Design the driven link of a small robot's upper arm. It joins shoulder and elbow, 100 mm apart, and must also keep the arm from leaning sideways. Measure from the shoulder axis and the arm's middle plane.

All pivots are 3.94 mm sleeves. At the elbow the free space on each runs from 27.8 to 32.8 mm on both sides. At the far shoulder it runs from 27.9 to 32.9 mm. At the near shoulder a gear segment shares the sleeve: its back face lies at 30 mm, and the sleeve's screw head begins at 26.2 mm. The segment reaches 26.7 mm along the link and brings up to 1.4 N·m. It has M3 clearance holes at 8.5 and 16.5 mm, and a 3 mm dowel hole, 3.3 mm deep, at 23 mm.

Two servo leads, 1.3 mm thick, run down the link and must come out without unplugging. Twenty a year, used indoors.

Two separate bars would fold sideways, so two rails of 8.5 by 4.5 mm are tied by two cross bars and a diagonal cross. These lie flush with one edge of the rails, and the frame prints flat on them, solid, in PLA for stiffness.

The near rail steps inward to make room for the gear. Its eye, 3.6 mm thick, lies beside the gear's on the same sleeve. Behind the gear the rail thickens to 6.5 mm, enough for 5.7 mm threaded inserts. A dowel 23 mm from the pivot takes the torque, so the screws only clamp.

Where the thick part ends, 35 mm along, the near rail alone would bend with 14 N × 65 mm = 0.91 N·m, or 17 MPa on its 54 mm³ section. PLA takes that.

The eyes are reamed to 4 mm. Each cross bar carries a hook with a 1.3 mm mouth, into which the leads are pressed one at a time.

The model, in CadQuery:

```python
"""Rear frame."""

import cadquery as cq

SIDES = (-1, 1)
GAP, END_PLAY = 0.3, 0.2  # between printed faces that pass each other; between an eye and the head or nut of its pivot
INSERT_D = 4
PIVOT_INSERT_L = 6
LINK = 100
BAR_W, BAR_T, BRACE_W, BRACE_T = 8.5, 4.5, 4.5, 3.5
PIVOT_BORE = 4
LUG_IN = 17
LUG_OUT = LUG_IN + PIVOT_INSERT_L
FORE_IN = LUG_OUT + GAP
FORE_OUT = FORE_IN + BAR_T
UPPER_IN = FORE_OUT + GAP
UPPER_OUT = UPPER_IN + BAR_T
CHEEK_IN = 36
LONG_SLEEVE = UPPER_OUT - LUG_OUT + END_PLAY
REAR_BRACES = (22.5, 78.5)
REAR_HOOK_Y = 23.5
HOOK_W = 7
HOOK_H = 4.2
HOOK_WALL = 1.3
GEAR_FACE = 35
SECTOR_T = 5
SECTOR_SCREWS = (8.5, 16.5)
REBATE_END = 27
DOWEL_D = 3
DOWEL_DEEP = 3.3
DOWEL_X = 23
SECTOR_BACK = GEAR_FACE - SECTOR_T
SECTOR_PAD, SECTOR_EYE = SECTOR_BACK - 6.5, CHEEK_IN - LONG_SLEEVE + END_PLAY
LEAD = 0.3


def frame(inner, braces, hook_y):
    """Two rails, tied by two cross bars and a cross of braces that lie flush with one edge."""
    outer = inner + BAR_T
    truss = cq.Workplane("XY")
    for y in (-inner, outer):
        truss = truss.union(
            cq.Workplane("XZ", origin=(LINK / 2, y, 0)).slot2D(LINK + BAR_W, BAR_W).extrude(BAR_T)
        )

    floor = cq.Workplane("XY", origin=(0, 0, -BAR_W / 2))
    for x in braces:
        truss = truss.union(floor.center(x, 0).rect(BRACE_W, 2 * inner).extrude(BRACE_T))
    for s in SIDES:
        truss = truss.union(
            floor.polyline([
                (braces[0] + 1, s * inner),
                (braces[0] + 8, s * inner),
                (braces[1] - 1, -s * inner),
                (braces[1] - 8, -s * inner),
            ]).close().extrude(BRACE_T)
        )

    for x in braces:
        for s in SIDES:
            truss = truss.union(
                cq.Workplane("YZ", origin=(x, hook_y, BRACE_T - BAR_W / 2))
                .polyline([
                    (s * HOOK_W / 2, 0),
                    (s * HOOK_W / 2, HOOK_H),
                    (s * HOOK_WALL / 2, HOOK_H),
                    (s * HOOK_WALL / 2, HOOK_H - HOOK_WALL),
                    (s * (HOOK_W / 2 - HOOK_WALL), HOOK_H - HOOK_WALL),
                    (s * (HOOK_W / 2 - HOOK_WALL), 0),
                ])
                .close()
                .extrude(BRACE_W / 2, both=True)
            )

    for plane, y, points in (
        ("XZ", -outer, [(0, 0), (LINK, 0)]),
        ("ZX", outer, [(0, 0), (0, LINK)]),
    ):
        truss = (
            truss.copyWorkplane(cq.Workplane(plane, origin=(0, y, 0)))
            .pushPoints(points)
            .cskHole(PIVOT_BORE, PIVOT_BORE + 2 * LEAD, 90, depth=BAR_T)
        )
    return truss


truss = frame(UPPER_IN, REAR_BRACES, REAR_HOOK_Y)

# the near rail steps inward to take the sector; its eye lies beside the sector's, on the same sleeve
rebate = cq.Workplane("XY", origin=(-BAR_W, -UPPER_OUT, -BAR_W / 2)).box(
    REBATE_END + BAR_W, BAR_T, BAR_W, centered=False
)
eye = (
    cq.Workplane("XZ", origin=(BAR_W / 2, -SECTOR_EYE, 0))
    .slot2D(2 * BAR_W, BAR_W)
    .extrude(SECTOR_BACK - SECTOR_EYE)
)
pad = (
    cq.Workplane("XY", origin=(0, 0, -BAR_W / 2))
    .polyline([
        (BAR_W / 2, -SECTOR_BACK),
        (BAR_W / 2, -SECTOR_PAD),
        (REBATE_END + 2, -SECTOR_PAD),
        (REBATE_END + 8, -UPPER_IN),
        (REBATE_END + 8, -SECTOR_BACK),
    ])
    .close()
    .extrude(BAR_W)
)
truss = truss.cut(rebate).union(eye).union(pad)

sector_face = cq.Workplane("XZ", origin=(0, -SECTOR_BACK, 0))
truss = (
    truss.copyWorkplane(sector_face)
    .pushPoints([(0, 0)])
    .cskHole(PIVOT_BORE, PIVOT_BORE + 2 * LEAD, 90, depth=SECTOR_BACK - SECTOR_EYE)
    .copyWorkplane(sector_face)
    .pushPoints([(x, 0) for x in SECTOR_SCREWS])
    .hole(INSERT_D, depth=SECTOR_BACK - SECTOR_PAD)
    .copyWorkplane(sector_face)
    .pushPoints([(DOWEL_X, 0)])
    .cskHole(DOWEL_D, DOWEL_D + 2 * LEAD, 90, depth=DOWEL_DEEP)
)

result = truss
```
